Two belts, one at the front and one at the rear edge of a landing deck, must pull the ends of a sliding bar in step. One motor drives the rear belt; this shaft passes the motion to the front one.

From the shaft's middle, the bearings (8 mm bore, 5 mm wide) lie from 327 to 332 mm on both sides. Outside them sit pulleys with an 8 mm bore, from 332 to 349 mm, with a pitch radius of 9.55 mm. A set screw holds each, 3.2 mm from its inner end. The deck's edge is at 352 mm.

The bar takes 80 N at most, half at each end. Allow 150 N of belt pull across each pulley. Speed is 40 rpm, outdoors under a roof, in damp air. We need 60 a year.

Stiffness in twist matters most, since any wind-up skews the bar. Half of 80 N at 9.55 mm is 0.38 N m. Over 687 mm between the belts, a 7.95 mm steel shaft twists 0.009 rad, which is 0.08 mm at the belt. Twist gives no call for a thicker shaft.

Bending stress is mild: 150 N acts 14 mm outside the bearing's middle, giving 2,100 / 49 = 43 MPa. The slope is not: over the 659 mm between the bearings' middles, the shaft tilts by 2,100 × 659 / (2 × 193,000 × 196) = 0.018 rad, or 1 degree, in each bearing. A deep-groove ball bearing takes about 0.003 rad, and a toothed belt about 0.004 rad at its pulley, so one bearing at each end won't do. Self-aligning bearings would bear the tilt, but leave the pulleys with it. The plates' designer is therefore asked for a boss on the inner side of each bearing's plate, 22 mm across and reaching in to 315 mm, that holds a second such bearing from 315 to 320 mm. With their middles 12 mm apart, the two hold the tilt to 2,100 × 12 / (3 × 193,000 × 196) = 0.0002 rad, plus about 0.001 rad of play. The outer one then carries 150 + 2,100 / 12 = 325 N, and stands about 570 N. The shaft is drawn to suit: between its flats it is round and 7.95 mm thick, so both bearings slide on. Until the plates hold their second bearings, it isn't fit to run.

Stainless 303 resists the damp and machines easily. Bright bar is sawn to 698 mm, flush with the pulleys' outer ends, and ground to 7.95 mm, so that bearings and pulleys slide on. Retaining compound fixes the bearings' inner rings.

Each end has a flat 16.5 mm long and about 0.5 mm deep for the set screw. It stops 0.5 mm short of the bearing, which keeps a full round seat. Chamfers of 0.3 mm ease assembly.

CAD program (CadQuery, mm):

```python
"""X cross shaft."""

import cadquery as cq

END_BEAM_V = 342
CROSS_SHAFT_D, SHAFT_FLAT = 7.95, (16.5, 3.5)  # the flat's length, and its height over the axis

beam = END_BEAM_V

half = beam + 7
# one diameter throughout: two bearings slide on at each end
shaft = (
    cq.Workplane("XZ")
    .circle(CROSS_SHAFT_D / 2)
    .extrude(half, both=True)
    .faces("<Y or >Y")
    .edges()
    .chamfer(0.3)
)

# flats for the set screws
flats = (
    cq.Workplane("XY", origin=(0, 0, SHAFT_FLAT[1]))
    .pushPoints([(0, end * (half - SHAFT_FLAT[0] / 2)) for end in (1, -1)])
    .box(8, SHAFT_FLAT[0], 5 - SHAFT_FLAT[1], centered=(True, True, False))
)

result = shaft.cut(flats)
```
